In a palletizing robot this lever turns about the shoulder axis and pulls the link that tilts the forearm. Count sizes from that axis and the link's middle plane. On the right, 95 mm out, a reducer's output face meets it, with a 180 mm spigot 4 mm high and twelve clearance holes for M16 on a 230 mm circle; its peak torque is 17.5 kN m. On the left, centred 78.5 mm out, a 120 × 180 × 25 mm bearing supports it crosswise only, since the reducer locates it endways. The link's eye, up to 56 mm wide, turns on a 50 mm pin 475 mm behind the axis; the pin's head seats 70 mm to the left, held by six M6 screws on a 74 mm circle. The link pulls up to 87 kN, 25° off the lever's line. The lever swings through an 80 mm wide slot in a hub of 240 mm radius. It goes into this hub from the right, through a 300 mm round opening with a 176 mm wide gate beside it; the hub's floor lies 62 mm to the left. Dusty hall; 60 a year.

A wide flange, a narrow lever and a fork lie in one piece here, so I cast it in ductile iron in sand and mill the flange, nose and fork. The mould parts in the lever's middle plane, so the flange overhangs the narrower hub, and a ring core must fill the space under the flange down to the parting: it is 63 mm high, and 36 mm where it crosses the lever.

The flange is 270 mm across and 32 mm thick, threaded right through for twelve M16 screws. Each passes 17.5 / (12 × 0.115) = 12.7 kN by friction. At a coefficient of 0.15 that takes 85 kN of clamping, so the screws must be class 10.9; class 8.8 gives only about 80 kN. The nose has a 120 mm journal whose shoulder stops 0.5 mm short of the bearing, so the bearing can't fight the reducer endways.

The lever is 54 mm thick, which leaves 13 mm on each side in the slot. Beside the hub it is about 150 mm deep. The link's cross pull of 37 kN bends it there with 14.4 kN m; with the lengthwise pull the stress is about 80 MPa.

The fork widens only from 308 mm out, clear of the slotted hub. Its 76 mm gap leaves 10 mm beside the link. The cheeks are 32 mm thick, so the pin presses on them with 87,000 / (2 × 50 × 32) = 27 MPa.

The model, in build123d:

```python
"""Crank."""

import math
from dataclasses import dataclass
from functools import cache
from typing import NamedTuple
from build123d import *

TAIL_LENGTH = 475
DRAFT = 1
STOCK = 3
LEAD_IN = 1
SEAT_SLIP = 0.06
PITCH = {3: 0.5, 4: 0.7, 6: 1, 8: 1.25, 10: 1.5, 12: 1.75, 16: 2, 20: 2.5}
DRILL_POINT = 140
OUTPUT_FACE = 95
OUTPUT_CIRCLE = 230
OUTPUT_PILOT = 180
OUTPUT_SPIGOT = 4
CRANK_BEARING = (120, 180, 25)
CRANK_END_GAP = 0.5


class Hub(NamedTuple):
    """A circle that an outline runs round."""

    x: float
    y: float
    r: float


CUP_FLOOR = 62
TAIL_R = 60
CRANK_HUB_D, CRANK_CORE_D, CRANK_HALF, CRANK_FLANGE_D, CRANK_FLANGE_THICK = 168, 80, 27, 270, 32
CRANK_FORK_FACE, CRANK_GAP_HALF, CRANK_GAP_END, CRANK_BRIDGE = 70, 38, -350, 42
PIN_D = 50
PIN_HEAD_CIRCLE = 74


def left(x, y, across):
    """A place on the robot's left side, with its z pointing outward."""
    return Location(Plane((x, y, -across), x_dir=(1, 0, 0), z_dir=(0, 0, -1)))


def right(x, y, across):
    return Pos(x, y, across)


def circle(diameter, count, start=0):
    return at_angles(diameter, [start + 360 * k / count for k in range(count)])


def at_angles(diameter, angles):
    return [(diameter / 2 * math.cos(math.radians(a)), diameter / 2 * math.sin(math.radians(a))) for a in angles]


def corners(pitch):
    return [(x * pitch[0] / 2, y * pitch[1] / 2) for x, y in ((1, 1), (-1, 1), (-1, -1), (1, -1))]


SIDES = (left, right)


def outline(points):
    """A face round corners (x, y, radius) and hubs, taken anticlockwise."""
    count, centres = len(points), [Vector(p[0], p[1]) for p in points]
    radii = [p.r if isinstance(p, Hub) else 0 for p in points]
    ways = []
    for k in range(count):
        run = centres[(k + 1) % count] - centres[k]
        ways.append(run.normalized().rotate(Axis.Z, math.degrees(math.asin((radii[k] - radii[(k + 1) % count]) / run.length))))
    bends = []
    for k, point in enumerate(points):
        come, go = ways[k - 1], ways[k]
        turn = math.degrees(math.atan2(come.cross(go).Z, come.dot(go)))
        if radii[k]:
            bends.append([centres[k] + come.rotate(Axis.Z, turn % 360 * share - 90) * point.r for share in (0, 0.5, 1)])
        else:
            reach = point[2] * abs(math.tan(math.radians(turn / 2)))
            inward = (go - come).normalized() * point[2] * (1 / math.cos(math.radians(turn / 2)) - 1)
            bends.append([centres[k] - come * reach, centres[k] + inward, centres[k] + go * reach])
    with BuildSketch(mode=Mode.PRIVATE) as sketch:
        with BuildLine():
            for k, bend in enumerate(bends):
                Line(bends[k - 1][2], bend[0])
                if points[k][2]:
                    ThreePointArc(*bend)
        make_face()
    face = sketch.face()
    return face if face.normal_at().Z > 0 else -face


def oblong(size, radius, x=0, y=0):
    return outline([(x + a, y + b, radius) for a, b in corners(size)])


def disc(diameter, x=0, y=0):
    return Face(Wire.make_circle(diameter / 2, Plane((x, y, 0))))


def drafted(face, half, mode=Mode.ADD):
    """A prism that tapers both ways from the mould's parting."""
    side = extrude(face, amount=half, taper=DRAFT, mode=Mode.PRIVATE)
    return add(side + side.mirror(Plane.XY), mode=mode)


def prism(face, low, high, place=Pos(), mode=Mode.ADD):
    return extrude(place * Pos(0, 0, low) * face, amount=high - low, mode=mode)


def barrel(diameter, low, high, place=Pos(), mode=Mode.ADD):
    return prism(disc(diameter), low, high, place, mode)


def boss(diameter, low, high, place=Pos()):
    """A cast boss that has its diameter at the top."""
    with Locations(place * Pos(0, 0, (low + high) / 2)):
        Cone(diameter / 2 + (high - low) * math.tan(math.radians(DRAFT)), diameter / 2, high - low)


def lathed(points, place=Pos(), mode=Mode.ADD):
    """A body of revolution through points (diameter, z)."""
    section = Face(Wire.make_polygon([(d / 2, 0, z) for d, z in points]))
    return revolve(place * section, Axis.Z.located(place), mode=mode)


@dataclass
class Facing:
    """A round face, milled at z = 0 of its place."""

    place: Location
    outer: float
    inner: float = 0
    stock: float = STOCK

    def cut(self):
        lathed([(self.inner, 0), (self.outer, 0), (self.outer, self.stock + 1), (self.inner, self.stock + 1)], self.place, Mode.SUBTRACT)


@dataclass
class Bore:
    """A seat that is opened from a cored or cut hole, with a lead-in."""

    place: Location
    d: float
    depth: float
    cored: float
    lead_in: float = LEAD_IN

    def cut(self):
        mouth = [(self.d, -self.lead_in), (self.d + 2 * self.lead_in, 0)] if self.lead_in else [(self.d, 0)]
        lathed([(0, 0), (0, -self.depth), (self.d, -self.depth), *mouth], self.place, Mode.SUBTRACT)


@dataclass
class Spigot:
    """A register that is left standing when the ring round it is milled away."""

    place: Location
    d: float
    height: float
    outer: float
    lead_in: float = LEAD_IN

    def cut(self):
        nose = [(self.d, -self.lead_in), (self.d - 2 * self.lead_in, 0)] if self.lead_in else [(self.d, 0)]
        lathed([(self.outer, 0), (self.outer, -self.height), (self.d, -self.height), *nose], self.place, Mode.SUBTRACT)


@dataclass
class Holes:
    """Drilled holes. depth is the thread's in a tapped hole; sink is a counterbore's diameter and depth."""

    place: Location
    points: list
    d: float
    depth: float
    through: bool = True
    pitch: float = 0
    sink: tuple = None
    reamed: bool = False

    @property
    def drill(self):
        return round(self.d - self.pitch, 2)

    @property
    def drilled(self):
        return self.depth + (1 if self.through else 3 * self.pitch)

    def places(self, lift=0):
        return [self.place * Pos(x, y, lift) for x, y in self.points]

    def heads(self):
        return self.places(-self.sink[1] if self.sink else 0)

    def threads(self):
        ends = zip(self.places(), self.places(-self.depth))
        return [{"male": False, "d": self.d, "pitch": self.pitch, "from": tuple(a.position), "to": tuple(b.position)} for a, b in ends]

    def cut(self):
        point = self.drill / 2 / math.tan(math.radians(DRILL_POINT / 2))
        tip = [(self.d, -self.drilled), (0, -self.drilled)] if self.through else [(self.d, -self.depth), (self.drill, -self.depth), (self.drill, -self.drilled), (0, -self.drilled - point)]
        mouth = [(self.sink[0], 0), (self.sink[0], -self.sink[1]), (self.d, -self.sink[1])] if self.sink else [(self.d, 0)]
        tool = lathed(list(dict.fromkeys([(0, 0), *mouth, *tip])), mode=Mode.PRIVATE)
        add([place * tool for place in self.places()], mode=Mode.SUBTRACT)


def tapped(place, points, size, depth, through=False, pitch=None):
    return Holes(place, points, size, depth, through, pitch or PITCH[size])


OUTPUT_SCREWS = circle(OUTPUT_CIRCLE, 12, 15)
PIN_HEAD_SCREWS = circle(PIN_HEAD_CIRCLE, 6, 30)
CRANK_NOSE_END = OUTPUT_FACE - OUTPUT_SPIGOT - CRANK_END_GAP
CRANK_SHOULDER = CRANK_NOSE_END - CRANK_BEARING[2]
CRANK_FORK_SEATS = [side(-TAIL_LENGTH, 0, CRANK_FORK_FACE) for side in SIDES]
CRANK_CUTS = [
    Facing(right(0, 0, OUTPUT_FACE), CRANK_FLANGE_D + 6, CRANK_CORE_D - 6),
    Bore(right(0, 0, OUTPUT_FACE), OUTPUT_PILOT + SEAT_SLIP, OUTPUT_SPIGOT + 1, CRANK_CORE_D - 6),
    tapped(right(0, 0, OUTPUT_FACE), OUTPUT_SCREWS, 16, CRANK_FLANGE_THICK, True),
    Facing(left(0, 0, CRANK_NOSE_END), CRANK_HUB_D, CRANK_CORE_D - 6),
    Spigot(left(0, 0, CRANK_NOSE_END), CRANK_BEARING[0], CRANK_NOSE_END - CRANK_SHOULDER, CRANK_HUB_D),
    Facing(CRANK_FORK_SEATS[0], 2 * TAIL_R + 4),
    *[Bore(seat, PIN_D, CRANK_FORK_FACE - CRANK_GAP_HALF + 1, PIN_D - 2 * STOCK) for seat in CRANK_FORK_SEATS],
    tapped(CRANK_FORK_SEATS[0], PIN_HEAD_SCREWS, 6, 14),
]


@cache
def crank_skin():
    with BuildPart() as skin:
        drafted(outline([Hub(0, 0, CRANK_HUB_D / 2 - 2), Hub(-TAIL_LENGTH + 100, 0, TAIL_R - 6)]), CRANK_HALF)
        drafted(outline([Hub(-TAIL_LENGTH, 0, TAIL_R), (CRANK_GAP_END + CRANK_BRIDGE, -TAIL_R - 4, 12), (CRANK_GAP_END + CRANK_BRIDGE, TAIL_R + 4, 12)]), CRANK_FORK_FACE - 3)
        boss(2 * TAIL_R - 12, -10, STOCK, CRANK_FORK_SEATS[0])
        boss(2 * TAIL_R - 12, -10, 0, CRANK_FORK_SEATS[1])
        drafted(disc(CRANK_HUB_D), CUP_FLOOR - 6)
        boss(CRANK_BEARING[0] + 18, 0, CRANK_SHOULDER + STOCK, left(0, 0, 0))
        boss(CRANK_BEARING[0] + 2 * STOCK, 0, CRANK_NOSE_END + STOCK, left(0, 0, 0))
        boss(CRANK_HUB_D - 3, 0, OUTPUT_FACE - 10)
        boss(CRANK_FLANGE_D, OUTPUT_FACE - CRANK_FLANGE_THICK, OUTPUT_FACE + STOCK)
    return skin.part


@cache
def crank_core():
    with BuildPart() as core:
        barrel(CRANK_CORE_D, -OUTPUT_FACE - 35, OUTPUT_FACE + 35)
        prism(oblong((220, 200), 0, CRANK_GAP_END - 110), -CRANK_GAP_HALF, CRANK_GAP_HALF)
        barrel(PIN_D - 2 * STOCK, -CRANK_FORK_FACE - 30, CRANK_FORK_FACE + 30, Pos(-TAIL_LENGTH, 0))
    return core.part


blank = crank_skin()
cuts = CRANK_CUTS
core = crank_core()

with BuildPart() as part:
    add(blank)
    if core:
        add(core, mode=Mode.SUBTRACT)
    for feature in cuts:
        feature.cut()

result = part.part
```
